The collar covers the shoulders of a running humanoid, from its torso covers up to the neck. Datum: top face of the torso's frame plate, middle plane, x forward.

- Torso covers end at height 4 in an eight-sided outline, from x = -95 to 96 and 294 mm wide. Their side seam lies at x = 0, left and right.
- Neck post: 20 mm thick, from x = -10 to 22, with a 4 mm cable behind it. Cover it up to about height 108.
- Plate: M4 threads at x = 26, y = ±62.
- Two lifting posts, 20 mm across, at x = 0, y = ±72, 44 mm high. Each has a foot 28 mm across and 3 mm high, which tapers to 20 mm at height 14. Their tops must stand clear for eye bolts.
- Stop button at x = -74: body 20 mm across, knob 28 mm across from height 26 to 36. It must be free to press.

It carries only its own weight and a resting hand. Yearly: 20.

Twenty collars a year cannot pay for a mould, and the shape narrows from 294 mm to 64 mm with several openings. Printed PA12 makes it in one piece, and paint finishes it.

The wall is 2.5 mm at the top edge and grows to nearly 4 mm on the sloping shoulders. It is open at top and bottom, so the collar drops over the posts before the neck is fitted. Its lower rim repeats the torso's outline and stops 0.6 mm above the covers, an even seam that needs no fitting. A groove 1 mm wide and 0.6 mm deep, about 0.9 mm on the shoulders, carries the torso's seam on up the neck.

Two 13 mm posts stand on the plate. The M4 heads sit 6 mm above it, at the bottom of open ways for the driver.

Holes of 22 mm leave 1 mm round each lifting post, so the hoist never loads the nylon. Round the button's knob the opening is 31 mm, which leaves 1.5 mm all round.

The part in CadQuery (millimetres):

```python
"""Collar. The frame plate's top face, the datum for heights, lies at z = 652; x and y are as in the brief."""

import math
import cadquery as cq

GAP = 1
CLEARANCE = 4.5
COUNTERBORE = 8
WALL = 2.5
CAGE_TOP = (646, 652)
LIFTING_POST = (20, 44)
LIFTING_PLACES = [(0, y) for y in (-72, 72)]
STOP_BUTTON = (-74, 0)
COLLAR_RINGS = [([(96, 50, 659), (48, 147, 659), (-54, 147, 659), (-95, 78, 659)], 0.15),
                ([(80, 42, 671), (42, 106, 671), (-44, 106, 671), (-74, 54, 671)], 0.3),
                ([(60, 28, 692), (34, 64, 692), (-30, 64, 692), (-54, 32, 692)], 0.42),
                ([(44, 17, 722), (22, 39, 722), (-15, 39, 722), (-36, 17, 722)], 0.46),
                ([(37, 13, 760), (17, 32, 760), (-10, 32, 760), (-30, 13, 760)], 0.46)]
COLLAR_RIM = 2.4
COVER_BOSS = 13
COLLAR_SEAM = (1, 0.6)  # a groove carries the torso's side seam up the neck: width, depth
COLLAR_SCREWS = [(26, y) for y in (-62, 62)]
SCREW_GRIP = 6  # what lies under the head
SCREW_SUNK = 50


def plug(places, d, start, end):
    """A cylinder at each place, between two heights above the plate."""
    return (
        cq.Workplane("XY", origin=(0, 0, CAGE_TOP[1] + start))
        .pushPoints(places)
        .circle(d / 2)
        .extrude(end - start)
    )


def ring(corners, share, inset=0, rise=0):
    """A section of the collar: eight facets with blended corners."""
    left = [cq.Vector(x - math.copysign(inset * f, x), y - inset * g, z + rise)
            for (x, y, z), f, g in zip(corners, (1, 0.5, 0.5, 1), (0.4, 1, 1, 0.4))]
    points = left + [cq.Vector(p.x, -p.y, p.z) for p in reversed(left)]
    edges = []
    for before, point, after in zip(points[-1:] + points, points, points[1:] + points[:1]):
        edges.append(cq.Edge.makeBezier([point + (before - point) * share, point, point + (after - point) * share]))
        edges.append(cq.Edge.makeLine(point + (after - point) * share, after + (point - after) * share))
    return cq.Wire.assembleEdges(edges)


def collar_body(wall=0):
    rises = [-wall * 1.2] * (len(COLLAR_RINGS) - 1) + [1 if wall else 0]
    sections = [ring(*r, wall, rise) for r, rise in zip(COLLAR_RINGS, rises)]
    return cq.Workplane(obj=cq.Solid.makeLoft(sections))


wide, deep = COLLAR_SEAM
seam_foot = COLLAR_RINGS[0][0][0][2] + 1
seam = (
    cq.Workplane("XY", origin=(0, 0, seam_foot))
    .rect(wide, 400)
    .extrude(800 - seam_foot)
    .cut(collar_body(deep))
)

rim = cq.Workplane(obj=cq.Solid.extrudeLinear(ring(*COLLAR_RINGS[0]), [], cq.Vector(0, 0, -COLLAR_RIM)))

# Screw bosses, cut to a body within the collar's wall, so that they end in it. Their feet go down to the plate.
bosses = plug(COLLAR_SCREWS, COVER_BOSS, 0, SCREW_GRIP + SCREW_SUNK).intersect(collar_body(WALL / 2))

collar = (
    collar_body()
    .cut(seam)
    .union(rim)
    .cut(collar_body(WALL))
    .union(bosses)
    .union(plug(COLLAR_SCREWS, COVER_BOSS, 0, 10))
    .cut(plug(COLLAR_SCREWS, CLEARANCE, 0, SCREW_GRIP))
    .cut(plug(COLLAR_SCREWS, COUNTERBORE, SCREW_GRIP, SCREW_GRIP + SCREW_SUNK))
    .cut(plug(LIFTING_PLACES, LIFTING_POST[0] + 2 * GAP, 0, 70))
    .cut(plug([STOP_BUTTON], 22, 0, 50))
    .cut(plug([STOP_BUTTON], 31, 18, 50))
)

result = collar
```
